This upright wall carries the left end of a liquid handler's X beam. y runs from the base's front edge, z from the deck.

Outer face:
- beam: M6 at y 559.5, z 153/193/217/243; 5 mm dowels at y 548.5, z 180.5/229.5
- sensor: M3 at y 478.5/497.5, z 212; 12 mm lead bush at 482/201
- cover: M4 at y 195/380/565, z 303
- M12 gland at 542/295, removable with its cable
- carriage's stop buffer: 8 x 40, upright, glued on at 522/241

Inner face:
- motor bracket: M5 at y 500, z 185/225
- pump: M4 at y 102/158, z 86; y 102/120, z 206
- clips, earth: M4 at 540/45, 430/130, 557/112, 557/172, 557/230, 515/74, 462/74

Passing through: belt loop 9 x 21 at 541.5/205; plug 19 x 9.5 at 492/141.

Base: M5 at y 120/308/420/535/590. Rear panel, at y 601: M4 at z 30/160/290.

Loads: 24 N m beam twist; 1.2 kN sideways at z 241, briefly. Room: y 80–601, z to 370. Yearly: 150.

Beam, motor and pump all fasten to this wall, so one flat plate, drilled in a jig, keeps them in line. I mill it from 10 mm 6061 plate, 511 x 320 mm, and powder coat it. The threads, the dowel holes and a 10 mm circle round the earth hole, at 540/45 on the inner face, are masked, because paint under the earth terminal would insulate it.

The sideways blow sets the thickness. 1.2 kN at 241 mm is 289 N m. Even if only a 130 mm wide strip carried it, the stress would be 289,000 / (130 × 10² / 6) = 133 MPa, about half of what 6061-T6 yields at. The narrow foot can't hold that moment, so the bolted beam must keep the wall upright. Ten millimetres also gives room for M5 threads in the lower edge and M4 in the rear one.

The dowels take the beam's twist: 24 N m over 49 mm is 490 N each.

The belt passes through a 17 x 30 mm window and the flat cables' plug through a 32 x 10 mm slot. The gland sits in a slot that is open at the top, so it lifts out with its cable still in it.

The model, in CadQuery:

```python
"""Tower wall."""

import cadquery as cq

PITCH = {3: 0.5, 4: 0.7, 5: 0.8, 6: 1, 12: 1.5}
CORE = {3: 2.5, 4: 3.3, 5: 4.2, 6: 5, 12: 10.5}
CLEAR = {3: 3.4, 4: 4.5, 5: 5.5, 6: 6.6}
SINK = {3: 6.8, 4: 9, 5: 11.2}  # ISO 10642
EASY = 0.02


def grid(us, vs):
    return [(u, v) for u in us for v in vs]


def row(middle, pitch, count):
    return [middle + pitch * (k - (count - 1) / 2) for k in range(count)]


def shifted(points, du, dv):
    return [(u + du, v + dv) for u, v in points]


SENSOR_HOLES = (-9.5, 9.5)
RIB_Y = (47, 308, 535)
WALL_X, WALL_Y, WALL_H = (138, 148), (90, 601), 320
COVER_SIDE_HOLES = grid(row(380, 185, 3), (303,))
GLAND_AT = (542, 295)
WALL_FOOT_HOLES = grid((sum(WALL_X) / 2,), (120, RIB_Y[1], 420, RIB_Y[2], 590))
PANEL_WALL_HOLES = grid((sum(WALL_X) / 2,), (30, 160, 290))
WALL_EARTH_AT = (540, 45)
DROP_CLIPS_AT, RUN_CLIPS_AT, LOOM_CLIP_AT = grid((557,), (230, 172, 112)), grid((515, 462), (74,)), (430, 130)  # on the wall
BEAM_Y, BEAM_H = 542, 205
BEAM_PORTS, BEAM_DOWELS = grid((17.5,), (38, 12, -12, -52)), grid((6.5,), (-24.5, 24.5))
X_BRACKET_HOLES = grid((-42,), (-20, 20))
X_SENSOR_AT, X_LEAD_AT, LEAD_HOLE, FLAT_CABLE_AT = (-54, 7), (-60, -4), 12, (-50, -64)
PUMP_AT = (76, 66)
LOWER_Z = (76, 96)
UPPER_Z = (200, 212)
SHELF_WALL_HOLES = grid((36, 92), (sum(LOWER_Z) / 2,)) + grid((36, 54), (sum(UPPER_Z) / 2,))


def tap(body, plane, points, m, depth):
    """Blind tapped holes along the plane's normal; each ends in its drill's point."""
    core, drilled = CORE[m], depth + 2 * PITCH[m]
    tool = (
        cq.Workplane("XZ")
        .polyline([
            (0, 0),
            (m / 2, 0),
            (m / 2, depth),
            (core / 2, depth),
            (core / 2, drilled),
            (0, drilled + 0.3 * core),
        ])
        .close()
        .revolve(360, (0, 0), (0, 1))
        .val()
    )
    return body.copyWorkplane(plane).pushPoints(points).cutEach(lambda loc: tool.moved(loc), True)


def beam_end(points):
    return shifted(points, BEAM_Y, BEAM_H)


inner, outer = WALL_X
t, (sensor_y, sensor_z) = outer - inner, beam_end([X_SENSOR_AT])[0]
inner_face = cq.Workplane("YZ", origin=(inner, 0, 0))
outer_face = cq.Workplane("YZ", origin=(outer, 0, 0))
foot = cq.Workplane("XY")
back = cq.Workplane("XZ", origin=(0, WALL_Y[1], 0))

wall = (
    cq.Workplane("YZ", origin=(inner, sum(WALL_Y) / 2, WALL_H / 2))
    .rect(WALL_Y[1] - WALL_Y[0], WALL_H)
    .extrude(t)
    .edges("|X")
    .fillet(2)
)

# belt window
window = (
    cq.Workplane("YZ", origin=(inner, BEAM_Y - 0.5, BEAM_H))
    .rect(17, 30)
    .extrude(t)
    .edges("|X")
    .fillet(5)
)
wall = wall.cut(window)

wall = (
    wall.copyWorkplane(outer_face)
    # flat cable
    .pushPoints(beam_end([FLAT_CABLE_AT]))
    .slot2D(32, 10)
    .cutBlind(-t)
    # beam screws and dowels
    .pushPoints(beam_end(BEAM_PORTS))
    .hole(CLEAR[6])
    .pushPoints(beam_end(BEAM_DOWELS))
    .cskHole(5 + EASY, 5.6, 90)
    # bracket, sensor and its lead
    .pushPoints(beam_end(X_BRACKET_HOLES))
    .hole(5)
    .pushPoints([(sensor_y + d, sensor_z) for d in SENSOR_HOLES])
    .hole(3)
    .pushPoints(beam_end([X_LEAD_AT]))
    .hole(LEAD_HOLE)
)

wall = tap(wall, inner_face, [WALL_EARTH_AT, LOOM_CLIP_AT] + DROP_CLIPS_AT + RUN_CLIPS_AT, 4, 6.8)

wall = (
    wall.copyWorkplane(outer_face)
    .pushPoints(COVER_SIDE_HOLES)
    .hole(4)
    # the gland lifts out with its cable
    .pushPoints([(GLAND_AT[0], WALL_H)])
    .slot2D(2 * (WALL_H - GLAND_AT[1]) + 12.2, 12.2, 90)
    .cutBlind(-t)
    # pump shelves
    .pushPoints(shifted(SHELF_WALL_HOLES, PUMP_AT[1], 0))
    .cskHole(CLEAR[4], SINK[4], 90)
)

wall = tap(wall, foot, WALL_FOOT_HOLES, 5, 14.5)
wall = tap(wall, back, PANEL_WALL_HOLES, 4, 7.5)

result = wall
```
